- Keeps the two thin sides of a drone's landing leg at their distance, partway down, so that neither can bow under a landing.
- The sides are 3 mm laminate plates. Their inner faces are 26.0 mm apart on the line of the fixing, and each leans 1° inward toward the foot.
- One M3 x 10 screw enters from each outer face through a 3.4 mm hole.
- The solid land round each hole is 16 mm high, between two cut-outs.
- Each side carries 41 N along the leg; only the small sideways force that steadies it reaches this part.
- Used outdoors. 240 a year.

With so little force on it, the screw thread sets the diameter. A diameter of 7 mm in 6061 leaves 2 mm of wall round an M3 thread and sits well inside the 16 mm land.

The length is 25.95 mm, just under the gap at the screws, so they draw the sides onto it. I leave the ends square. Across 7 mm a 1° lean is only 0.12 mm, which the plates take up, and angled ends would have to be clocked at assembly.

The thread runs right through, tapped from both ends. Each screw reaches 7 mm in, so the two tips stay about 12 mm apart. The part is turned, with 0.4 mm chamfers on the outer edges, and anodised orange.

The part in CadQuery (millimetres):

```python
"""Leg spacer."""

from math import cos, radians, tan
import cadquery as cq

LEAD_IN = 0.4
CLAMP_H = 21  # from the axis of the drone's arm, which the leg hangs from, square to a side's inner face
LEG_LEAN = 1  # the two sides close in toward the foot
SPACER_D = 7
SPACER_AT = (732, -458)


def half_gap(height):
    """Half the room between a leg's two sides, at a height from the arm's axis."""
    return CLAMP_H / cos(radians(LEG_LEAN)) + height * tan(radians(LEG_LEAN))


SPACER_L = round(2 * half_gap(SPACER_AT[1] - 2), 2)
outer = SPACER_D
bore = 3
length = SPACER_L
edge = LEAD_IN

tube = (
    cq.Workplane("XY")
    .circle(outer / 2)
    .extrude(length)
    .edges("%CIRCLE")
    .chamfer(edge)
    .faces(">Z")
    .workplane()
    .hole(bore)
)

result = tube
```
